Long side of the rim on top of each steel box in a battery tower. Every one of seven modules has one at the front, and the base has two.

The rail must:
1. Cover a side 540 long with R6 corners in plan, and meet similar rails on the 350 sides so that the rim can be welded watertight.
2. Sit on the top edge of a 1.2 mm wall that is flush with the outside.
3. Carry the box above, which stands on a flange 7 wide along the outside edge. The base sees 2.8 kN over 1,610 mm of flange.
4. Hold back hose water running in under that box.
5. Give the box's rubber seal a smooth land. The seal presses down along a line 11.3 in from the outside and 24 above the shoulder.
6. Stay clear of a cover that starts 18 in from the outside.

90,000 a year, painted in two colours.

The three jobs follow each other across the section: a flat shoulder to stand on, an upright neck as a dam, and a lip turned outward for the seal. One strip of 1.5 mm DC01 bends into all three, and it welds and takes powder like the wall below.

The neck's inner face is 16.5 in from the outside, 1.5 clear of the cover. The lip reaches back out to 9.5. After the bend it is flat from 9.5 to 13.5, so the seal's line at 11.3 falls near its middle.

The load is 1.7 N per mm. If the flange above bore only on its inner edge, 6.4 from the wall's middle, the shoulder would see 11 Nmm per mm, or 29 MPa.

Shoulder and lip are mitred at the corners, and the neck runs on far enough for the end rail's neck to butt against it.

The model, in build123d:

```python
"""Rim rail."""

from build123d import *

WIDTH = 540
CORNER = 6
RIM_T = 1.5
NECK_IN, LIP_IN, RIM_H = 15, 9.5, 24


def strip(points, t, r=None):
    """Section of a sheet t thick, bent along its middle line with the inside radius r (one thickness if left out)."""
    with BuildSketch() as section:
        with BuildLine() as middle:
            FilletPolyline(*points, radius=(r or t) + t / 2)
        trace(middle.line, line_width=t)
    return section.sketch


def folded(points, t, plane, start, end, r=None):
    """That section on a plane, from start to end along the plane's normal."""
    with BuildPart() as sheet:
        with BuildSketch(plane.offset(start)):
            add(strip(points, t, r))
        extrude(amount=end - start, dir=plane.z_dir)
    return sheet.part


length = WIDTH
web_end = NECK_IN - RIM_T
t = RIM_T

neck, tangent = NECK_IN + RIM_T - t / 2, NECK_IN - RIM_T
half = [(length / 2, 0), (length / 2 - tangent, tangent), (length / 2 - web_end, tangent), (length / 2 - web_end, NECK_IN + RIM_T)]
half = list(dict.fromkeys(half))
with BuildPart() as rail:
    add(folded([(0, -t / 2), (neck, -t / 2), (neck, RIM_H - t / 2), (LIP_IN, RIM_H - t / 2)], t, Plane.YZ, -length / 2, length / 2))
    with BuildSketch():
        Polygon(*half, *[(-x, y) for x, y in half[::-1]], align=None)
        RectangleRounded(length, 4 * NECK_IN, CORNER, align=(Align.CENTER, Align.MIN), mode=Mode.INTERSECT)
    extrude(amount=2 * RIM_H, both=True, mode=Mode.INTERSECT)

result = rail.part
```
